Please design the bracket that anchors a robot's cable bundle beside a joint motor. Coordinates are from the motor's axis, with z along it. The bracket stands on a round plate of Ø118 whose face is at z = 184 and which has M4 threads, 7 mm deep, at x = −50, y = ±12. The motor's side is at x = −40. The bundle runs parallel to the axis at x = −82. Its clamp, 62 mm wide and reaching from z = 190 to 216, bears on the plane x = −66 and is held by M4 screws at y = ±24, z = 203, driven from the bundle's side.

Allow for a fitter's pull of 100 N along the bundle, away from the plate. Dry, indoors, some grease. Each robot has two, and we build 1,000 robots a year.

The two faces stand at right angles, so one bend in 2 mm DC01 sheet does it, laser cut without a tool. The bracket is 62 mm wide like the clamp. Its foot starts at x = −43, 3 mm from the motor, and its leg rises to z = 218, just past the clamp.

The pull acts 32 mm from the foot's screws: 100 × 32 = 3,200 N mm. Across the screw holes the section is 53 × 2 mm, with a modulus of 35 mm³, so the stress is 91 MPa. DC01 takes that without a rib.

The clamp's screws need threads, but behind the leg there are only 24 mm to the motor. The leg therefore has two 5.4 mm holes for clinch nuts, and the fitter works from one side only. The foot has two 4.5 mm clearance holes. The bend's inner radius is one sheet thickness.

The part in build123d (millimetres):

```python
"""Cable plate."""

from dataclasses import dataclass
from build123d import *

EDGE_BREAK = 0.4  # on cut edges that a hand meets
SHEET = 2
MOTOR_Z = 184
PITCH = {3: 0.5, 4: 0.7, 5: 0.8, 6: 1, 8: 1.25, 10: 1.5}
CLEAR = {3: 3.4, 4: 4.5, 5: 5.5, 6: 6.6, 8: 9, 10: 11}
HEAD = {3: 5.5, 4: 7, 5: 8.5, 6: 10, 8: 13, 10: 16}
CLINCH = {3: (4.2, 6.3, 1.5), 4: (5.4, 7.9, 2)}  # self-clinching nuts: shank, body, height
CLAMP_X, CLAMP_Z, CLAMP_Y = -65, 203, 24
SADDLE_W = 26
DOWN = (Align.CENTER, Align.CENTER, Align.MAX)


@dataclass(frozen=True)
class Holes:
    """A pattern of holes. Each place lies in the mouth, with its z pointing out of the metal."""

    places: list
    d: float
    depth: float
    kind: str = "drill"  # or "tap", "ream"
    through: bool = True
    counterbore: tuple = ()
    broken: bool = False  # the mouth lies open to the hand

    @property
    def mouth(self):
        """The diameter to which a broken mouth is countersunk."""
        return (self.counterbore[0] if self.counterbore else self.d) + 2 * EDGE_BREAK

    @property
    def pilot(self):
        """Diameter and full depth of the drilled hole."""
        if self.kind == "tap":
            return round(self.d - PITCH[self.d] + 0.02, 1), self.depth + (0 if self.through else 1.6 * PITCH[self.d])
        if self.kind == "ream":
            return self.d - 0.2, self.depth + (0 if self.through else 1)
        return self.d, self.depth

    @property
    def seats(self):
        """Where the screws' heads bear."""
        return [p * Pos(0, 0, -self.counterbore[1]) for p in self.places] if self.counterbore else self.places


def clearance(places, size, depth, sunk=0, broken=False):
    return Holes(places, CLEAR[size], depth, counterbore=(HEAD[size] + 1, sunk) if sunk else (), broken=broken)


def clinched(places, size):
    """Holes in sheet for self-clinching nuts or standoffs."""
    return Holes(places, CLINCH[size][0], SHEET)


def cut_holes(*patterns):
    for holes in patterns:
        steps = {(holes.d, holes.depth), holes.pilot, holes.counterbore} - {()}
        with Locations(*holes.places):
            for d, depth in sorted(steps, reverse=True):
                Cylinder(d / 2, depth, align=DOWN, mode=Mode.SUBTRACT)
            if holes.broken:
                Cone(holes.mouth / 2 - 1, holes.mouth / 2, 1, align=DOWN, mode=Mode.SUBTRACT)


def lifted(places, dz):
    return [p * Pos(0, 0, dz) for p in places]


def strip(path, thickness, half_width):
    """Sheet bent along the corners (x, z) of its middle line, with an inner radius of one thickness."""
    points = [Vector(p) for p in path]
    ways = [(b - a).normalized() for a, b in zip(points, points[1:])]
    sides, radii = ([], []), []
    for p, a, b in zip(points, [ways[0], *ways], [*ways, ways[-1]]):
        mitre = Vector(-(a + b).Y, (a + b).X) * (thickness / 2 / (1 + a.dot(b)))
        sides[0].append(p + mitre)
        sides[1].append(p - mitre)
        if abs(turn := a.cross(b).Z) > 1e-6:
            radii += [(p + mitre, thickness * (1 if turn > 0 else 2)), (p - mitre, thickness * (2 if turn > 0 else 1))]
    with BuildPart() as sheet:
        with BuildSketch(Plane.XZ) as side:
            with BuildLine():
                Polyline(*sides[0], *sides[1][::-1], close=True)
            make_face()
            for corner, r in radii:
                fillet(side.vertices().sort_by_distance(corner)[0], r)
        extrude(amount=half_width, both=True)
    return sheet.part


FIXING_BOLTS = [Pos(-50, y) for y in (-12, 12)]
SADDLE_BOLTS = [Pos(CLAMP_X, s * CLAMP_Y, CLAMP_Z) * Rot(0, -90, 0) for s in (1, -1)]
FIXING_PATH = [(-43, MOTOR_Z + SHEET / 2), (CLAMP_X, MOTOR_Z + SHEET / 2), (CLAMP_X, CLAMP_Z + SADDLE_W / 2 + 2)]
FIXING_Y = CLAMP_Y + 7
FIXING_HOLES = [clinched(lifted(SADDLE_BOLTS, SHEET / 2), 4)]

with BuildPart() as plate:
    add(strip(FIXING_PATH, SHEET, FIXING_Y))
    cut_holes(clearance(lifted(FIXING_BOLTS, MOTOR_Z + SHEET), 4, SHEET), *FIXING_HOLES)

result = plate.part
```
